We need the hub of a 108 mm wheel for a home robot, two per robot, 40,000 a year. Datum: the tyre's inner face, with outboard positive.

The axle is 4.96 mm round up to -3.2 mm, then a 4 mm square that ends at +7.5 mm. On its end sit a 6 mm washer and a screw head, together 2.6 mm high. A retaining clip on the axle ends at -4.05 mm. The robot's body has a wall at -2.5 mm with a 12 mm hole round the axle. Four screw heads on that wall, 26 and 39 mm from the axle's centre, reach out to -0.1 mm.

A soft tyre, 9.3 mm wide, is moulded onto the hub and must not creep round it. A flat cover, 81 mm across and 2 mm thick, closes the outer side at +13 mm. Its four hooks stand at a radius of 30 mm, 8 mm wide, 10.6 mm long, with barbs facing outward that stand 0.6 mm proud and catch at +2.4 mm.

The tyre carries 55 N and up to 0.19 N·m. Hair lies on the floor.

Forty thousand light wheels with ribs, slots and a square bore call for moulding. ABS is stiff enough and takes the tyre directly.

The square bore, 4.04 mm, is about 10 mm long. At 0.19 N·m its edges see roughly 7 MPa. It runs right through to the axle's end, so the screw seats on steel and does not squeeze plastic.

The central boss, 9.5 mm across, reaches 4 mm inboard through the body's hole and keeps hair off the axle. A 2 mm web and twelve spokes of 1.3 mm join it to a 1.8 mm rim, all open toward the inside for the mould. Twelve grooves across the rim key the tyre.

The web lies at +11 mm, so the cover ends up at +13. Four slots pass the cover's hooks, and a short wall behind each slot gives the barb an edge to catch.

The part in FreeCAD (millimetres):

```python
"""Wheel hub."""

import math
import FreeCAD as App
import Part
from FreeCAD import Vector

DRAFT = 0.6
LEAD_IN = 0.3  # at the mouth of the bore
TYRE_W = 9.3
TYRE_X = 77
RIM_R, RIM_INNER_R, SHOULDER_R = 51.8, 50, 53.4
KEY_D = 1.6  # grooves that key the tyre to the rim
WHEEL_W, CAP_D, CAP_T = 13, 81, 2
SIDEWALL_CROWN = (47, 12)
SPOKES, SPOKE_T = 12, 1.3
WEB_T, BOSS_D, BOSS_OUT, HUB_PLAY = 2, 9.5, 4, 0.04
HOOKS = 4
HOOK_R = 30
HOOK_W = 8
HOOK_T = 1
HOOK_GAP = 0.2
HOOK_CATCH = 2.4
RUNNING_PLAY = 0.2
AXLE_X, AXLE_L, AXLE_D, SQUARE, SQUARE_L = 42, 42.5, 4.96, 4, 10.7
WASHER_D = 6
ORIGIN = Vector(0, 0, 0)
UP = Vector(0, 0, 1)


def slope(length, degrees=DRAFT):
    return length * math.tan(math.radians(degrees))


def post(tip, way, d, length):
    """A drafted boss that widens from its tip toward its root."""
    return Part.makeCone(d / 2, d / 2 + slope(length), length, tip, way)


def lead_in(mouth, way, d):
    return Part.makeCone(d / 2 + LEAD_IN, d / 2 - LEAD_IN, 2 * LEAD_IN, mouth, way)


def rod(start, way, d, length):
    return Part.makeCylinder(d / 2, length, start, way)


def rib(tip, width, across, length):
    """A drafted upright rib, width along x, that widens from its tip."""
    ends = []
    for depth in (0, length):
        x = width / 2 + slope(depth)
        y = across / 2 + slope(depth)
        corners = [(-x, -y), (x, -y), (x, y), (-x, y), (-x, -y)]
        ends.append(Part.makePolygon([tip + Vector(px, py, depth) for px, py in corners]))
    return Part.makeLoft(ends, True, True)


def squared(d, flats, start, length):
    """A round bar with four flats."""
    corner = start - Vector(flats / 2, flats / 2, 0)
    return rod(start, UP, d, length).common(Part.makeBox(flats, flats, length, corner))


def turned(edges):
    """A profile in the XZ plane revolved about z, with its seam on a spoke."""
    solid = Part.Face(Part.Wire(edges)).revolve(ORIGIN, UP, 360)
    return solid.rotated(ORIGIN, UP, 180 / SPOKES)


def around(shape, count, start=0):
    """Copies of a shape spread evenly about z."""
    return [shape.rotated(ORIGIN, UP, start + 360 * k / count) for k in range(count)]


WEB_TOP = WHEEL_W - CAP_T
AXLE_END = AXLE_X + AXLE_L - TYRE_X


def hub_form():
    """Rim, sidewall and web before the hub is hollowed."""
    lip = CAP_D / 2 + 0.2
    outline = [(SHOULDER_R, TYRE_W + 0.4), (SHOULDER_R, TYRE_W), (RIM_R + slope(TYRE_W), TYRE_W), (RIM_R, 0), (0, 0), (0, WEB_TOP), (lip, WEB_TOP), (lip, WHEEL_W - 0.2)]
    crown = [(lip, WHEEL_W - 0.2), SIDEWALL_CROWN, (SHOULDER_R - 1.2, TYRE_W + 1.4), (SHOULDER_R, TYRE_W + 0.4)]
    sidewall = Part.BSplineCurve()
    sidewall.interpolate([Vector(x, 0, z) for x, z in crown])
    lines = Part.makePolygon([Vector(x, 0, z) for x, z in outline])
    return turned(lines.Edges + [sidewall.toShape()])


def rim_keys():
    key = Part.makeCone(KEY_D / 2, KEY_D / 2 - slope(TYRE_W), TYRE_W, Vector(RIM_R + 0.1, 0, 0), UP)
    return around(key, SPOKES, 180 / SPOKES)


under = WEB_TOP - WEB_T
cavity = [(0, 0), (RIM_INNER_R, 0), (RIM_INNER_R - 0.2, under), (CAP_D / 2 + 2.6, WEB_TOP - 0.4), (CAP_D / 2 + 2.2, under), (0, under), (0, 0)]
hollow = turned(Part.makePolygon([Vector(x, 0, z) for x, z in cavity]).Edges)
root = BOSS_D / 2 - 1  # the spokes start inside the boss
spoke = rib(Vector((root + RIM_R) / 2, 0, 1), RIM_R - root, SPOKE_T, WEB_TOP)
hollow = hollow.cut(around(spoke, SPOKES, 180 / SPOKES))
span = 2 * HOOK_R * math.tan(math.pi / SPOKES)
wall = rib(Vector(HOOK_R + HOOK_GAP + SPOKE_T / 2, 0, HOOK_CATCH), SPOKE_T, span, under)
hollow = hollow.cut(around(wall, HOOKS))

foot = Vector(0, 0, -BOSS_OUT)
hub = hub_form().cut(hollow)
hub = hub.fuse(post(foot, UP, BOSS_D, BOSS_OUT + under))
hub = hub.cut(rim_keys())
# the axle's square runs right through, so that screw and washer seat on steel
hub = hub.cut(squared(AXLE_D + HUB_PLAY, SQUARE + HUB_PLAY, foot, BOSS_OUT + AXLE_END))
land = BOSS_OUT + AXLE_END - SQUARE_L + RUNNING_PLAY
hub = hub.cut(rod(foot, UP, AXLE_D + RUNNING_PLAY, land))
hub = hub.cut(lead_in(foot, UP, AXLE_D + RUNNING_PLAY))
hub = hub.cut(Part.makeCone((AXLE_D + RUNNING_PLAY) / 2, SQUARE / 2 - 0.1, 0.6, Vector(0, 0, land - BOSS_OUT), UP))
hub = hub.cut(rod(Vector(0, 0, AXLE_END), UP, WASHER_D + 0.4, WEB_TOP - AXLE_END))
slot_t = 2 * HOOK_T + HOOK_GAP
slot_w = HOOK_W + 2 * HOOK_GAP
slot = Part.makeBox(slot_t, slot_w, WEB_T, Vector(HOOK_R - HOOK_T - slot_t / 2, -slot_w / 2, under))
hub = hub.cut(around(slot, HOOKS))

result = hub.removeSplitter()
Part.show(result)
```
